The rear shell of a hand-held remote holds its cells and closes it against rain. Take the seam as zero; depths run toward the back.

- Front shell: 134 × 62 mm at the seam, ends bowed by 6 mm. A tongue 0.95 mm wide and 1 mm high stands out from its rim, 1.05 mm in from the outside. A 1.5 mm sponge cord must end up 1 mm thick under it.
- The circuit board's underside lies 3.4 mm on the front shell's side of the seam. It has to be pressed forward against the front shell's bosses at ±45 and ±21 mm.
- The screws go in at those four places, from the back: 2.6 × 16 mm, 4.9 mm heads. Their tips may reach 10.3 mm beyond the seam.
- A holder for two AA cells, 58 × 32 × 15 mm, is glued in at the middle and must clear the board.
- Comfortable in one hand, survives drops; 1,000 a year.

The cell holder makes this half deep. It is 15 mm tall, and with the floor 13 mm behind the seam it stands 2 mm past the seam, still 1.4 mm short of the board. A 2 mm wall then gives 15 mm of outside depth at the ends. The middle 103 mm is stepped in by 0.4 mm, so it is 14.6 mm deep and its floor, under the holder, is 1.6 mm thick. I mould it in ABS, which stands drops.

The rim is 3.4 mm thick to hold the seal, and the sides stay about 3 mm thick to some 9 mm behind the seam, so that the mould's core draws straight out. From the outside in, that is a 0.9 mm lip, a groove 1.5 mm wide and 2 mm deep, and 1 mm of inner wall. The front's 1 mm tongue leaves the cord the 1 mm it should have.

Four hollow pillars reach up past the seam to the board and press it against the front's bosses, so the same screws close the case and hold the board. The heads sit 5.7 mm behind the seam, at the bottom of 5.6 mm wells. From there a 16 mm screw ends at 10.3 mm.

Low ribs, 3 mm high, place the holder while its glue sets.

CAD program (build123d, mm):

```python
"""Handset back."""

import math
from build123d import *

SIDES = (1, -1)  # either side of the middle
UP = (Align.CENTER, Align.CENTER, Align.MIN)
FAR = 120  # a cut that runs right through
DRAFT = 1.5
HAND_WALL = 2
HAND_FRONT = ((0, 67, 31), (7, 66.7, 30.7), (14, 59, 27.5))  # height, half length and half width
HAND_BACK = ((0, 67, 31), (9, 66.6, 30.6), (15, 60, 27))
HAND_BOW, HAND_CORNER = 6, 4
HAND_MIDDLE, HAND_STEP, HAND_BAND = 103, 0.4, 2.5
HAND_SCREW = (90, 42)
HAND_BOSS_D = 6
HAND_WELL_D = 5.6
HAND_HEAD_Z = -5.7  # this and HAND_BOARD_Z count from the seam toward the front; the part's Z runs toward the back
HAND_RIM = 3.4
HAND_LIP = 0.9
HAND_CORD = 1.5
HAND_GROOVE_H = 2
HAND_BOARD_Z = 3.4
HOLDER = (58, 32, 15)


def corners(x, y):
    return [(a * x, b * y) for a in (1, -1) for b in (1, -1)]


def slope(angle):
    return math.tan(math.radians(angle))


HAND_HOLES = corners(HAND_SCREW[0] / 2, HAND_SCREW[1] / 2)
HAND_FLOOR = HAND_BACK[-1][0] - HAND_WALL


def hand_outline(x, y, corner):
    with BuildSketch() as outline:
        with BuildLine():
            for s in SIDES:
                ThreePointArc((s * (x - HAND_BOW), -s * y), (s * x, 0), (s * (x - HAND_BOW), s * y))
                Line((s * (x - HAND_BOW), s * y), (-s * (x - HAND_BOW), s * y))
        make_face()
        fillet(outline.vertices(), corner)
    return outline.sketch


def hand_seam(inset):
    """The outline of the seam, so far in from the outside."""
    return hand_outline(HAND_FRONT[0][1] - inset, HAND_FRONT[0][2] - inset, HAND_CORNER - inset)


def seam_band(outer, inner, height):
    with BuildPart() as band:
        with BuildSketch():
            add(hand_seam(outer))
            add(hand_seam(inner), mode=Mode.SUBTRACT)
        extrude(amount=abs(height), dir=(0, 0, height))
    return band.part


def hand_groove():
    return seam_band(HAND_LIP, HAND_LIP + HAND_CORD, HAND_GROOVE_H)


def hand_form(rows, wall, top=None):
    """A half of the handset with its open side on Z = 0 (wall 0), or the room inside it."""
    with BuildPart() as form:
        for k, (z, half_l, half_w) in enumerate(rows):
            with BuildSketch(Plane.XY.offset(z - wall * (0, 0.4, 1)[k])):
                add(hand_outline(half_l - wall * (1, 1, 0.4)[k], half_w - wall * (1, 1, 0.7)[k], HAND_CORNER - wall))
        loft(ruled=True)
        if top:
            split(bisect_by=Plane.XY.offset(top), keep=Keep.BOTTOM)
    return form.part


def hand_outside(rows):
    """The two ends and a band along the seam stand proud of the middle."""
    with BuildPart() as middle:
        add(hand_form(rows, HAND_STEP))
        fillet(middle.faces().sort_by(Axis.Z)[-1].edges(), 1.5 - HAND_STEP)
    with BuildPart() as form:
        add(hand_form(rows, 0))
        fillet(form.faces().sort_by(Axis.Z)[-1].edges(), 1.5)
        with BuildSketch(Plane.XY.offset(HAND_BAND)):
            Rectangle(HAND_MIDDLE, FAR)
        extrude(amount=rows[-1][0], taper=-DRAFT, mode=Mode.SUBTRACT)
        add(middle.part)
    return form.part


def hand_pillars(wall):
    """The back's four hollow pillars, which press the board against the front; Z runs toward the back."""
    deep = HAND_BACK[-1][0] + HAND_HEAD_Z + wall
    with BuildPart() as pillars:
        with Locations(*[(x, y, -HAND_HEAD_Z - wall) for x, y in HAND_HOLES]):
            Cone(HAND_WELL_D / 2 + 0.8 * wall, HAND_WELL_D / 2 + 0.8 * wall + deep * slope(DRAFT), deep, align=UP)
    return pillars.part


def hand_back_room(wall):
    with BuildPart() as room:
        extrude(hand_seam(HAND_RIM * wall / HAND_WALL), amount=HAND_BACK[-1][0], dir=(0, 0, 1), taper=1)
        add(hand_form(HAND_BACK, wall), mode=Mode.INTERSECT)
        add(hand_pillars(wall), mode=Mode.SUBTRACT)
    return room.part


with BuildPart() as shell:
    add(hand_outside(HAND_BACK))
    add(hand_back_room(HAND_WALL), mode=Mode.SUBTRACT)
    add(hand_groove(), mode=Mode.SUBTRACT)
    with Locations(*[(x, y, -HAND_BOARD_Z) for x, y in HAND_HOLES]):
        Cone(HAND_BOSS_D / 2 - 0.1, HAND_BOSS_D / 2 + 0.2, HAND_BOARD_Z - HAND_HEAD_Z - 1, align=UP)
        Cone(1.6, 1.45, HAND_BOARD_Z - HAND_HEAD_Z, align=UP, mode=Mode.SUBTRACT)
    add(hand_pillars(0), mode=Mode.SUBTRACT)
    with BuildSketch(Plane.XY.offset(HAND_FLOOR)):  # ribs round the cell holder
        with Locations(*[(s * (HOLDER[0] / 2 + 0.9), 0) for s in SIDES]):
            Rectangle(1.2, HOLDER[1] / 2)
        with Locations(*[(0, s * (HOLDER[1] / 2 + 0.9)) for s in SIDES]):
            Rectangle(HOLDER[0] / 2, 1.2)
    extrude(amount=-3, taper=1)

result = shell.part
```
